Two spur gears drive the lead screw in each of a chair's two lifting actuators. They run in a case that is open at the back, and this part closes it.

With the lead screw's axis as datum, the case's rear face spans x = -26 to 26 and y = -32 to 68, with 2 mm corners. It has four M4 threads at x = ±20, y = -26 and y = 62. The screw's end stands 0.8 mm inside that face.

If the battery is flat, a carer must reach a 5 mm hexagon socket in the screw's end with a hand key, without removing anything bolted on. In normal use that opening is shut by a rubber plug made for a 10 mm hole in a 2 mm wall. No working load reaches the part, only knocks from feet and brooms, and daily wiping. Quantity: 400 a year.

Because no working load arrives here, the lid only has to stay flat, keep dirt off the gears and let the key in.

- **Outline:** the same 52 × 100 mm as the case, with its 2 mm corners, so no edge stands out to catch a cloth.
- **Thickness:** 2 mm. The rubber plug's groove is made for that, and it is stiff enough between four screws to take a knock.
- **Inner face:** plain. The screw's end already stands 0.8 mm clear, so no recess is needed.
- **Key hole:** 10 mm, on the lead screw's axis. The 5 mm key enters with room to find the socket.
- **Screw holes:** 4.5 mm, clear for M4.

A flat piece with five round holes is a laser job from 6061 sheet, with no bending or threads. Tumbling takes off the burrs, and anodising protects the surface from cleaning agents.

The part in CadQuery (millimetres):

```python
"""Gear lid."""

import cadquery as cq

CLEAR = {3: 3.4, 4: 4.5, 5: 5.5, 6: 6.6, 8: 8.5}
TUBE_R = 2  # corner radius of the case and the lid
CASE_W = 52
CASE_LOW = -32
CASE_HIGH = 68
LID_T, LID_SCREWS = 2, [(x, y) for x in (-20, 20) for y in (-26, 62)]
KEY_HOLE = 10

lid = (
    cq.Workplane("XY")
    .center(0, (CASE_LOW + CASE_HIGH) / 2)
    .rect(CASE_W, CASE_HIGH - CASE_LOW)
    .extrude(LID_T)
    .edges("|Z")
    .fillet(TUBE_R)
)
screw_holes = cq.Workplane("XY").pushPoints(LID_SCREWS).circle(CLEAR[4] / 2).extrude(LID_T)
key_hole = cq.Workplane("XY").circle(KEY_HOLE / 2).extrude(LID_T)

result = lid.cut(screw_holes).cut(key_hole)
```
